A field robot's roof consists of two sheet decks that meet at a ridge, and this rail carries the ridge. It lies lengthwise on five level cross members of a 6061 aluminium frame. Measured from the rail's middle, these are at -678, -188, 62, 462 and 700 mm. The decks must rest 30 mm above them. Each deck starts 3 mm from the centre line and has holes for 4.2 mm tapping screws 16 mm from that line, at 0, ±330 and ±660. The decks' folded ends leave 1,441 mm between them. A folded mast rests on a rubber foot on the centre line at -428, held by one more such screw, and presses with 90 N on rough roads. It works outdoors; 25 are needed a year.

The height is given and the load is small, so a stock box section cut to length does the job. I take 6061-T6, which can be welded to the cross members.

The section is 60 × 30 with 2 mm walls. At 60 wide, both screw rows land on the flat top, 14 mm in from its edges, and each deck gets a 27 mm landing. The mast's foot stands about halfway along a clear span of 445 mm: 90 N × 0.11 m = 10 N m, on a section modulus of 3,530 mm³, is 3 MPa.

The length is 1,432 mm, which leaves 4.5 mm to each folded deck end. Eleven 3.3 mm pilot holes go through the top wall only: ten for the decks and one for the foot. The tapping screws cut their own thread in the 2 mm wall, so nothing has to be reached from inside.

CAD program (build123d, mm):

```python
"""Spine."""

from build123d import *

RAIL_WALL = 2
SECTION_R = 1.5
PILOT = 3.3
ROOF_Y = 678
SPINE_W = 60
SPINE_H = 30
ROOF_RAIL_L = 1432
DECK_SCREW_X, DECK_SCREW_YS = 16, (-660, -330, 0, 330, 660)
REST_Y = 250


def box_section(w, h, wall, plane):
    with BuildSketch(plane) as section:
        RectangleRounded(w, h, SECTION_R)
        Rectangle(w - 2 * wall, h - 2 * wall, mode=Mode.SUBTRACT)
    return section.sketch


SPINE_PILOTS = [(x, s * DECK_SCREW_X) for x in DECK_SCREW_YS for s in (-1, 1)] + [(REST_Y - ROOF_Y, 0)]
w = SPINE_W
h = SPINE_H
pilots = SPINE_PILOTS

with BuildPart() as rail:
    extrude(box_section(w, h, RAIL_WALL, Plane.YZ), ROOF_RAIL_L / 2, both=True)
    for x, y in pilots:
        with Locations((x, y, h / 2)):
            Cylinder(PILOT / 2, 4 * RAIL_WALL, mode=Mode.SUBTRACT)

result = rail.part
```
